Needed: 120 a year, for the backstop of a press brake. Sheets are pushed against this part by hand; if a rising flange strikes it from below, it must swing up and drop back by itself.

All sizes from the pivot axis:
- Pivot: fixed hardened pin, 10 mm, across a fork 30.1 wide inside, whose cheeks reach 20 to front and rear.
- Rest: a flat rib 12.5 below the axis, from 40 to 55 in front.
- Gauging face: 152 in front. The part passes over a die whose top is 13 below.
- Floor of the carrier: 22 below, under the rear end. It may serve as the upper stop, at 45°.
- Loads: 500 N push to the rear; up to 10 kg of a long, sagging sheet carried at the front.
- At most 5 N at the front end may lift it.
- Oily sheet edges rub on it all day.

Weight has to bring it back, so most of the bar lies in front of the pin. Once stepped and bevelled, a 30 x 25 x 188 bar weighs 0.95 kg, with its centre 54 in front: 9.3 N × 54 / 152 is 3.3 N at the nose, inside the limit.

A square tail reaching 36 behind the pin would strike the floor after only 16°. I bevel its underside at 45°, so that it lands flat at full swing.

The front 25 mm is stepped down to a ledge 8 thick, which carries sagging sheets. With 98 N at its tip it sees 98 × 25 / 320 = 8 MPa. A sheet against the nose, or one up to 4.5 thick on the ledge, pushes below the pin's axis and so presses the finger onto its rest.

Sheet edges would score soft steel. I mill it from 42CrMo4 and nitride it, which hardens the gauging faces with little distortion. The bore is then ground to 10.03 for free swing without slop.

The model, in build123d:

```python
"""Finger. Its fork holds it sideways. A rising flange flips it up until its bevelled tail meets the base, and it falls back on its rest."""

import math
from collections import namedtuple
from build123d import *

UP = (0, 0, 1)
RIGHT = (1, 0, 0)
BED_H = 819
TABLE_H = 46
TABLE_Z = BED_H + TABLE_H
LOWER_H = 95
DIE_H = 100
DIE_Z = TABLE_Z + LOWER_H
BEAM_Z = 1005
FINGER_BASE_T = 16
FORK_W = 50
FINGER_W, FINGER_T, FINGER_REACH, FINGER_TAIL, FINGER_STEP = 30, 25, 152, 36, (25, 8)
FINGER_PIN = (10, FORK_W)
FINGER_PLAY = 0.03
FINGER_FLIP = 45
FINGER_Z = DIE_Z + DIE_H + 0.5
Rail = namedtuple("Rail", "w h waist pitch hole head sink top gap block_w block_l steel_l along across thread deep")
RAIL_20 = Rail(20, 17.5, 14.6, 60, 6, 9.5, 8.5, 30, 4.6, 44, 77.5, 50.5, 36, 32, 5, 6)


def on(x, y, z, axis=UP, along=None):
    """A place whose z points along axis, and whose x points along 'along'."""
    return Location(Plane((x, y, z), x_dir=along, z_dir=axis))


REST_H = FINGER_Z - BEAM_Z - RAIL_20.top
PIN_AT = on(-FORK_W / 2, 0, 0, RIGHT)
LOW = (Align.CENTER, Align.CENTER, Align.MIN)
CUT = Mode.SUBTRACT


def block(x0, x1, y0, y1, z0, z1, mode=Mode.ADD):
    with Locations(((x0 + x1) / 2, (y0 + y1) / 2, (z0 + z1) / 2)):
        Box(abs(x1 - x0), abs(y1 - y0), abs(z1 - z0), mode=mode)


def rod(d, z0, z1, mode=Mode.ADD, at=(Pos(),)):
    """A cylinder or bore along the z of each place."""
    with Locations(*[place * Pos(0, 0, z0) for place in at]):
        Cylinder(d / 2, z1 - z0, align=LOW, mode=mode)


def outline(*points):
    """A sketch through corners (u, v) or (u, v, radius)."""
    with BuildSketch() as sketch:
        Polygon(*[p[:2] for p in points], align=None)
        for u, v, radius in (p for p in points if len(p) == 3):
            fillet(sketch.vertices().sort_by_distance((u, v, 0))[0], radius)
    return sketch.sketch


def prism(axis, sketch, start, end, mode=Mode.ADD):
    """Extrudes a sketch along an axis; the sketch's u and v are y, z for X; x, z for Y; x, y for Z."""
    start, end = sorted((start, end))
    plane = {"X": Plane.YZ.offset(start), "Y": Plane.XZ.offset(-end), "Z": Plane.XY.offset(start)}[axis]
    extrude(plane * sketch, amount=end - start, dir=plane.z_dir, mode=mode)


half, flip, step = FINGER_T / 2, math.radians(FINGER_FLIP), FINGER_STEP[0] - FINGER_REACH
heel = (REST_H + half - FINGER_BASE_T - half * math.cos(flip)) / math.sin(flip)
with BuildPart() as finger:
    prism("X", outline((-FINGER_REACH, -half), (heel, -half), (FINGER_TAIL, (FINGER_TAIL - heel) * math.tan(flip) - half), (FINGER_TAIL, half), (-FINGER_REACH, half)), -FINGER_W / 2, FINGER_W / 2)
    block(-FINGER_W, FINGER_W, -FINGER_REACH, step, FINGER_STEP[1] - half, half, CUT)  # step that carries long sheets
    rod(FINGER_PIN[0] + FINGER_PLAY, 0, FORK_W, CUT, [PIN_AT])

result = finger.part
```
